A ball screw feeds a carriage in a machine head, and this block holds the screw's fixed end against 112 N of thrust either way. Its axis runs 37.5 mm above the head's floor in two angular contact bearings side by side, each 6 × 17 × 6 mm, clamped from the rear by a plate with M3 screws on a 22 mm square; M4 screws come up through the floor 17 mm either side of the middle, and 3 mm dowels 9 mm either side. The cover's roof lies 65.8 up and is screwed to the block's middle with an M2.5, 10.5 mm ahead of the rear face, a board is screwed to its right edge with M2.5 too, 30 mm out, at heights 11.5 and 32.5, a bumper sits on the front face 16 up, and a key must reach two motor screws behind it, 15.5 either side and 22 up; dry, 100 a year.

Two 6 mm bearings and a shoulder to carry them set the thickness: 14 mm of 6061 plate, milled. The seat is 11.7 mm deep, so the bearings stand 0.3 mm proud and the clamp plate presses on them, not on the block. A 2.3 mm lip with a 13 mm hole remains in front and takes the outer ring's thrust.

The thrust acts 37.5 mm over the floor: 112 × 37.5 / 7 mm to the foot's edge is 600 N, shared by two M4 screws. Two blind dowel holes of 3.02 mm bring the screw's axis back to its place after the block has been off. Two 4 mm holes let the key through to the motor's screws. The block is 60 mm wide up to the shoulders, so the board has its edge, then tapers to a 14 mm crown for the roof screw.

The part in build123d (millimetres):

```python
"""Bearing block. Seat of the two angular contact bearings; two holes let a key through to the motor's lower screws.

y is up, and y = 0 lies 29.5 above the head's floor; z runs forward from the rear face.
"""

from build123d import *

PITCH = {2: 0.4, 2.5: 0.45, 3: 0.5, 4: 0.7, 5: 0.8, 6: 1, 8: 1.25}
CORE = {2: 1.6, 2.5: 2.05, 3: 2.5, 4: 3.3, 5: 4.2, 6: 5, 8: 6.8}
RUN_OUT = 3  # pitches of drilled hole under a blind thread
POINT = 0.3  # height of a drill's point, in diameters
LEAD_IN = 0.4  # chamfer at the mouth of the bearings' seat
BEARING_706 = (6, 17, 6)
SHEET = 1.2  # thickness of the head's cover
HEAD_H = 75
COVER_SCREWS_Y = (143.5, 223.5)
BELLY, ROOF = -HEAD_H / 2, HEAD_H / 2 - SHEET - 0.1
SPINE_T = 8
BED = BELLY + SPINE_T
SCREW_Z = 8
SUPPORT_W = 60
THRUST_ROOF = (10, 14)
SUPPORT_Y = 146.5
SUPPORT_T = 8
THRUST_Y, THRUST_T, THRUST_BORE, KEY_HOLE = 234, 14, 13, 4
NIP = 0.3  # the thrust bearings stand out of their seat, so that the retainer clamps the narrowest pair
RETAINER_PITCH = 22
MOTOR_PITCH = 31
FOOT_SCREWS_X = (-17, 17)
FOOT_DOWELS_X = (-9, 9)
DOWEL_HOLE = 3.02
JUNCTION_HOLES = [(SUPPORT_Y - SUPPORT_T / 2, 3), (THRUST_Y - THRUST_T / 2, 3), (THRUST_Y - THRUST_T / 2, -18)]


def square(pitch, y=0):
    return [(a * pitch / 2, y + b * pitch / 2) for a in (-1, 1) for b in (-1, 1)]


def mouth(at, outward):
    """The place of a hole or screw: z points out of the material."""
    return Plane(at, z_dir=outward).location


def chamfered(profile):
    """(diameter, z[, chamfer]) corners of a turned section, as (radius, z) points."""
    points = []
    for before, corner, after in zip([profile[-1], *profile], profile, [*profile[1:], profile[0]]):
        here = Vector(corner[0] / 2, corner[1])
        if len(corner) == 2:
            points.append(here)
        else:
            points += [here + (Vector(d / 2, z) - here).normalized() * corner[2] for d, z, *_ in (before, after)]
    return [(p.X, p.Y) for p in points]


def turned(profile):
    """The half section of a round piece, to revolve about z."""
    with BuildSketch(Plane.XZ, mode=Mode.PRIVATE) as half:
        Polygon(*chamfered(profile), align=None)
    return half.sketch


def blind(diameter, depth):
    """What a drill takes away, from z = 0 down."""
    return revolve(turned([(0, 0), (diameter, 0), (diameter, -depth), (0, -depth - POINT * diameter)]), Axis.Z, mode=Mode.PRIVATE)


def blind_thread(size, depth):
    """A tapped hole and the drilled hole under it, from z = 0 down."""
    floor = depth + RUN_OUT * PITCH[size]
    section = [(0, 0), (size, 0), (size, -depth), (CORE[size], -depth), (CORE[size], -floor), (0, -floor - POINT * CORE[size])]
    return revolve(turned(section), Axis.Z, mode=Mode.PRIVATE)


def frame_outline(shoulder, crown):
    """Outline of the block: straight sides up to the shoulders, then a taper to the crown under the cover's roof."""
    with BuildSketch(mode=Mode.PRIVATE) as outline:
        right = [(SUPPORT_W / 2, BED), (SUPPORT_W / 2, shoulder), (crown / 2, ROOF)]
        Polygon(*right, *[(-x, y) for x, y in reversed(right)], align=None)
    return outline.sketch


def frame_threads(rear, thick, foot_size, feet_x):
    """Size, depth and place of the holes in a frame's edges: feet, roof and junction board."""
    inside = lambda y: rear - thick < y < rear
    return ([(foot_size, 9, mouth((x, BED, thick / 2), (0, -1, 0))) for x in feet_x]
            + [(2.5, 6, mouth((0, ROOF, rear - y), (0, 1, 0))) for y in COVER_SCREWS_Y if inside(y)]
            + [(2.5, 6, mouth((SUPPORT_W / 2, z, rear - y), (1, 0, 0))) for y, z in JUNCTION_HOLES if inside(y)])


def dowel_holes(thick):
    return [mouth((x, BED, thick / 2), (0, -1, 0)) for x in FOOT_DOWELS_X]


THRUST_THREADS = frame_threads(THRUST_Y, THRUST_T, 4, FOOT_SCREWS_X)
DOWEL_DEEP, RETAINER_THREAD = 8, 7
THRUST_SEAT = 2 * BEARING_706[2] - NIP
KEY_HOLES = [(x, y) for x, y in square(MOTOR_PITCH, SCREW_Z) if y < SCREW_Z]

with BuildPart() as block:
    extrude(frame_outline(*THRUST_ROOF), THRUST_T, dir=(0, 0, 1))
    with Locations(mouth((0, SCREW_Z, 0), (0, 0, -1))):
        CounterBoreHole(THRUST_BORE / 2, BEARING_706[1] / 2, THRUST_SEAT)
        CounterSinkHole(THRUST_BORE / 2, BEARING_706[1] / 2 + LEAD_IN, counter_sink_angle=90)
    with Locations(*KEY_HOLES):
        Hole(KEY_HOLE / 2)
    for x, y in square(RETAINER_PITCH, SCREW_Z):
        add(mouth((x, y, 0), (0, 0, -1)) * blind_thread(3, RETAINER_THREAD), mode=Mode.SUBTRACT)
    for size, depth, place in THRUST_THREADS:
        add(place * blind_thread(size, depth), mode=Mode.SUBTRACT)
    for place in dowel_holes(THRUST_T):
        add(place * blind(DOWEL_HOLE, DOWEL_DEEP), mode=Mode.SUBTRACT)

result = block.part
```
